A quadcopter stands on four of these, one under each arm, and 4,000 are needed a year. With u measured outward from the rotor axis and z from the hinge centre line, 149 mm above ground, the arm offers a bay 15.6 mm wide from u = -101.3 to -67.3, with two M3 inserts facing down in 8 mm bosses at u = -95 and -79, z = -3, and a rib whose underside is at z = 3 from u = -67.3 to -65.3; outside the bay, its underside climbs outward at 45° from u = -79, z = -11. A hard landing pushes up on the foot with 41 N, the feet should stand wide, near the rotor axes, and one leg in four also shelters an 8 x 12 x 3 mm compass near the foot, with a 1.3 mm lead up into the arm.

At 4,000 a year a moulding pays, and PA6-GF30 is stiff and tough enough for knocks. One shape serves all four places, compass or not.

Two screws hold a tab up in the bay, and a toe reaches under the arm's rib. When the ground pushes the foot up, the toe presses on the rib, so the screws don't take the whole bending load alone.

The leg leaves the arm square to its 45° underside, then bends to a 21° splay. The foot lands 12 mm inside the rotor axis. It is a channel 16 mm deep and 14 wide with 2.1 mm walls, open toward the body, so that the mould can part and the compass fits inside. Cross ribs 1.4 mm thick keep its sides apart. At the bend the moment is 41 x 49 = 2,000 N mm, roughly 10 MPa in the channel. A 4 mm hole in the head passes the lead, but not a four-way plug, which is 5.7 mm across corners; so the plug is fitted after the lead has been threaded into the arm.

The part in CadQuery (millimetres):

```python
"""Leg."""

import math
import cadquery as cq

MID = 149  # mid-plane of the hinges above the floor
FIT = 0.3
DRAFT = 1
RIB_DRAFT = 0.5
M3_CLEAR = 3.4
BAR = 22  # height and width of the arm at the bay
RAMP_FOOT = -79
TUCK = 2
LEG_BAY = (-101.3, -67.3)
LEG_BAY_HALF = 7.8
INSERT_BOSS = 8
LEG_U, LEG_NECK, LEG_SPLAY, LEG_W, LEG_T, LEG_R, LEG_WALL = -71, 14, 21, 16, 14, 3.2, 2.1
LEG_Z = LEG_U - RAMP_FOOT - BAR / 2  # the leg stands square on the ramp's underside
LEG_SCREWS, LEG_SEAT, LEG_TOE, LEG_GRIP, TAB_LOW = (-95, -79), -3, 3, 2.5, -9.3  # a tab under two screws, and a toe under a rib of the arm
TAB_END = LEG_BAY[0] + 0.9  # leaves room for the vestige of its gate
LEG_RIBS, LEG_RIB, LEG_RIB_DEEP = (10, 21, 32), 1.4, 8  # it is a channel that opens inward; its ribs count outward from the knee
LEAD_HOLE = 4


def slab(points):
    """Extrudes a side outline across the whole width of the leg."""
    return cq.Workplane("XZ", origin=(0, LEG_T, 0)).polyline(points).close().extrude(2 * LEG_T)


def tapered(x, width, start, end, angle=DRAFT):
    """A block with draft: it shrinks from the first level toward the second."""
    return (
        cq.Workplane("XY", origin=(sum(x) / 2, 0, start))
        .rect(x[1] - x[0], width)
        .extrude(end - start, taper=angle)
    )


def slope(angle):
    return math.tan(math.radians(angle))


def holes(d, start, end, places):
    return cq.Workplane("XY", origin=(0, 0, start)).pushPoints(places).circle(d / 2).extrude(end - start)


def polar(radius, angle):
    return radius * math.cos(math.radians(angle)), radius * math.sin(math.radians(angle))


KNEE = cq.Vector(LEG_U, LEG_Z) + cq.Vector(polar(LEG_NECK, -45))
SHANK_L = (MID - LEG_W / 2 + KNEE.y) / math.cos(math.radians(LEG_SPLAY))
COS, SIN = polar(1, LEG_SPLAY)
SHANK = cq.Plane(origin=(KNEE.x, 0, KNEE.y), xDir=(COS, 0, SIN), normal=(-SIN, 0, COS))  # z points up the leg
FOOT = KNEE + cq.Vector(polar(SHANK_L, LEG_SPLAY - 90))


def leg_line(out):
    """Neck, knee and foot of a line that runs this far outside the leg's centre line."""
    mitre = cq.Vector(polar(out / math.cos(math.radians((45 - LEG_SPLAY) / 2)), (45 + LEG_SPLAY) / 2))
    return [
        cq.Vector(LEG_U, LEG_Z) + cq.Vector(polar(LEG_W, 135)) + cq.Vector(polar(out, 45)),
        KNEE + mitre,
        FOOT + cq.Vector(polar(out, LEG_SPLAY)),
    ]


def leg_wedge(width):
    """Two faces this far apart on the centre line, which close in toward the outer face."""
    wide, narrow = width / 2 + 50 * slope(TUCK), width / 2 - LEG_W * slope(TUCK)
    return (
        cq.Workplane(SHANK, origin=(KNEE.x, 0, KNEE.y - 0))
        .workplane(offset=-200)
        .polyline([(-50, -wide), (LEG_W, -narrow), (LEG_W, narrow), (-50, wide)])
        .close()
        .extrude(400)
    )


def leg_top(below):
    """The side outline of its head."""
    bend = LEG_SCREWS[1] + INSERT_BOSS / 2 + FIT + below * slope(22.5)
    return [
        (LEG_BAY[0] - 1, LEG_SEAT - below),
        (bend, LEG_SEAT - below),
        (bend + LEG_TOE - LEG_SEAT, LEG_TOE - below),
        (0, LEG_TOE - below),
    ]


def knee_edge(line):
    return cq.selectors.NearestToPointSelector((line[1].x, 0, line[1].y))


def leg_room():
    """The channel, from the tab to the foot."""
    ceiling = leg_line(LEG_W / 2 - LEG_WALL)
    side = [(p.x, p.y) for p in ceiling] + [(ceiling[2].x, -MID), (LEG_BAY[0], -MID), (LEG_BAY[0], ceiling[0].y)]
    lean = (MID + TAB_LOW) * slope(RIB_DRAFT)
    room = (
        slab(leg_top(LEG_GRIP) + [(0, -MID), (LEG_BAY[0] - 1, -MID)])
        .intersect(slab(side).edges(knee_edge(ceiling)).fillet(10))
        .intersect(leg_wedge(LEG_T - 2 * LEG_WALL))
        .intersect(
            tapered(
                (LEG_BAY[0] + LEG_WALL - lean, ceiling[2].x),
                LEG_T - 2 * LEG_WALL + FIT + 2 * lean,
                -MID,
                LEG_TOE,
                RIB_DRAFT,
            )
        )
    )
    for u, deep in [(KNEE.x + u, LEG_RIB_DEEP) for u in LEG_RIBS] + [(FOOT.x, LEG_WALL + LEG_RIB_DEEP)]:
        top = ceiling[2].y + (ceiling[2].x - u) / slope(LEG_SPLAY)
        low = top - deep / math.sin(math.radians(LEG_SPLAY))
        thin = LEG_RIB / 2
        thick = thin + (top + 5 - low) * slope(RIB_DRAFT)
        room = room.cut(slab([(u - thin, low), (u + thin, low), (u + thick, top + 5), (u - thick, top + 5)]))
        room = room.cut(slab([(u, top - 6), (u + 3, top - 6), (u + 3, top + 5), (u, top + 5)]))  # blunts the corner behind the rib
    return room


half, outer, inner = LEG_W / 2, leg_line(LEG_W / 2), leg_line(-LEG_W / 2)
leg = (
    cq.Workplane("XZ", origin=(0, LEG_T, 0))
    .moveTo(outer[0].x, outer[0].y)
    .lineTo(outer[1].x, outer[1].y)
    .lineTo(outer[2].x, outer[2].y)
    .threePointArc((FOOT + cq.Vector(polar(half, LEG_SPLAY - 90))).toTuple()[:2], inner[2].toTuple()[:2])
    .lineTo(inner[1].x, inner[1].y)
    .lineTo(inner[0].x, inner[0].y)
    .close()
    .extrude(2 * LEG_T)
    .edges(knee_edge(outer))
    .fillet(12)
    .edges(knee_edge(inner))
    .fillet(5)
    .intersect(leg_wedge(LEG_T))
)
leg = (
    leg.edges()
    .filter(lambda e: abs(e.Center().y) > 1 and e.Center().x > inner[0].x + LEG_W / 2 - 1)
    .fillet(LEG_R)
    .union(tapered((TAB_END, LEG_U), 2 * LEG_BAY_HALF - FIT, TAB_LOW, LEG_SEAT))
    .cut(slab(leg_top(0) + [(0, 30), (LEG_BAY[0] - 1, 30)]))
    .cut(leg_room())
    .cut(holes(M3_CLEAR, LEG_SEAT - LEG_GRIP, LEG_SEAT, [(u, 0) for u in LEG_SCREWS]))
    .cut(holes(LEAD_HOLE, LEG_SEAT - LEG_GRIP, LEG_TOE, [(LEG_U, 0)]))
)

result = leg
```
